- Holds three gear motors in line with shafts that pass through an instrument's rear wall.
- Datum: x from centre, z from the bench. The motors' mounting plane is 31.5 mm inside the wall; the floor is at z 11.5.
- Shaft centres (x, z): rocker (-90, 70), pump (0, 70), valve (85.7, 51). Each motor: 22 mm boss, four M3 on a 28 mm circle, at 45° for the rocker, turned 27° clockwise (front view) for the others.
- Home switches, two M2 screws 9.5 apart: centred (-66.5, 76.7), upright; and (90.4, 75), rising 27° to the left. Both need adjusting towards their shafts.
- Wall fixings, M4, at x -120, 40, 120, z 88; floor fixings, M4 screws from below, at x 0 and 85, 44 mm inside the wall.
- Mains wiring crosses the floor left of x -15, up to z 45.
- Each motor: 420 g, 110 long, 1.5 N m.
- 500 a year.

Three shafts must keep their spacing, so all three motors share one plate. Their holes are laser-cut in a single setting, in 1.52 mm zinc-coated steel.

One bend gives an L: an upright 256 mm long and a 22 mm foot. The foot screws to the floor at two points, by M4 clinch nuts pressed into it. Three 30 mm standoffs tie the upright to the rear wall, near the top, where the motors' weight would otherwise tip it.

Left of x -15 the plate is cut away up to z 50 to clear the mains wiring. The rocker motor therefore hangs on the upper strip, held by the standoff at its end. At the right, the lowest 16 mm is cut away from x 106.

Boss holes are 22.2 mm, so the motors centre themselves. The switch slots are 4 x 2.2 mm and point at the shafts, giving 1 mm of setting each way. Two 8 mm holes take grommets for the switch leads.

CAD program (CadQuery, mm):

```python
"""Motor bracket. x and z are the brief's; y runs back from the case's front, and the rear wall's inner face is at REAR."""

import cadquery as cq

COVER_DEPTH = 280
FLOOR = 10
DEPTH = COVER_DEPTH - 3.5
SHEET = 1.52
BEND = 1.5
DECK = FLOOR + SHEET
REAR = DEPTH - SHEET
FLANGE = 16
M3_CLEAR = 3.4
M4_CLEAR = 4.5
CLINCH = {3: (4.2, 6.3, 1.5), 4: (5.4, 7.9, 2)}  # shank, body, height
AXIS_Z = 70
STANDOFF, STANDOFFS = 30, [(x, 88) for x in (-120, 40, 120)]
BRACKET_Y = REAR - STANDOFF
BRACKET_HALF, BRACKET_TOP, ARCH_X, ARCH_Z, FOOT, FOOT_SCREWS = 128, 108, -15, 50, 22, [(x, BRACKET_Y - 14) for x in (0, 85)]
MOTOR_Y = BRACKET_Y - SHEET
MOTOR_BOSS = 22
MOTOR_PCD = 28
GROMMETS = [(-34, 80), (70, 96)]
GROMMET = 8
CAM_FLAT = 6.7
SENSOR_PITCH = 9.5
SENSOR_SLOT = (4, 2.2)
SENSOR_AT = (-CAM_FLAT - 16.8, 6.7)  # a 20 mm hub on the motor's shaft presses the switch's roller to 13.5 from the screw holes, 1 past its trip; slots take up the scatter
CRANK_X = -90
PUMP_X = 0
PUMP_Y = 336
PUMP_TURN = 27
TRACK = 26
TUBE = 8
LOOP = TRACK - TUBE / 2
VALVE_REACH = 85


def rear(x, z, y, turn=0):
    """A place at depth y, parallel to the rear wall, with its own z pointing back."""
    return cq.Location((x, y, z), (1, 0, 0), -90) * cq.Location((0, 0, 0), (0, 0, 1), turn)


PUMP = rear(PUMP_X, AXIS_Z, PUMP_Y, PUMP_TURN)
VALVE_X, _, VALVE_Z = (PUMP * cq.Location((VALVE_REACH, -LOOP, 0))).toTuple()[0]  # in line with the pump's inlet
DRIVES = [rear(CRANK_X, AXIS_Z, MOTOR_Y, 180), rear(PUMP_X, AXIS_Z, MOTOR_Y, PUMP_TURN + 90), rear(VALVE_X, VALVE_Z, MOTOR_Y, PUMP_TURN + 90)]
SENSOR_SCREWS = [(SENSOR_AT[0], SENSOR_AT[1] + s * SENSOR_PITCH / 2) for s in (-1, 1)]

# sheet folded to an L
bracket = (
    cq.Workplane("YZ", origin=(-BRACKET_HALF, BRACKET_Y - FOOT, DECK))
    .moveTo(0, 0)
    .lineTo(FOOT - BEND - SHEET, 0)
    .tangentArcPoint((BEND + SHEET, BEND + SHEET))
    .lineTo(FOOT, BRACKET_TOP - DECK)
    .lineTo(FOOT - SHEET, BRACKET_TOP - DECK)
    .lineTo(FOOT - SHEET, BEND + SHEET)
    .tangentArcPoint((-BEND, -BEND))
    .lineTo(0, SHEET)
    .close()
    .extrude(2 * BRACKET_HALF)
)

# arch over the mains wiring
arch = (
    cq.Workplane("XZ", origin=(ARCH_X - BRACKET_HALF, 0, 0))
    .rect(2 * BRACKET_HALF, 2 * ARCH_Z)
    .extrude(-DEPTH)
    .edges("|Y")
    .fillet(8)
)
corner = cq.Workplane(origin=(BRACKET_HALF, BRACKET_Y, DECK)).box(2 * FOOT, 3 * FOOT, 2 * FLANGE)
bracket = bracket.cut(arch).cut(corner)

# motor bosses and their screws
for drive in DRIVES:
    bracket = bracket.cut(
        cq.Workplane(cq.Plane(drive))
        .circle((MOTOR_BOSS + 0.2) / 2)
        .polarArray(MOTOR_PCD / 2, 45, 360, 4)
        .circle(M3_CLEAR / 2)
        .extrude(SHEET, both=True)
    )

# sensor slots
for drive in DRIVES[::2]:
    bracket = bracket.cut(
        cq.Workplane(cq.Plane(drive))
        .pushPoints(SENSOR_SCREWS)
        .slot2D(*SENSOR_SLOT)
        .extrude(SHEET)
    )

# standoffs and grommets
bracket = bracket.cut(
    cq.Workplane("XZ", origin=(0, BRACKET_Y, 0))
    .pushPoints(STANDOFFS)
    .circle((M4_CLEAR + 0.5) / 2)
    .pushPoints(GROMMETS)
    .circle(GROMMET / 2)
    .extrude(SHEET, both=True)
)

# foot screws
bracket = bracket.cut(
    cq.Workplane("XY", origin=(0, 0, DECK))
    .pushPoints(FOOT_SCREWS)
    .circle(CLINCH[4][0] / 2)
    .extrude(SHEET, both=True)
)

result = bracket
```
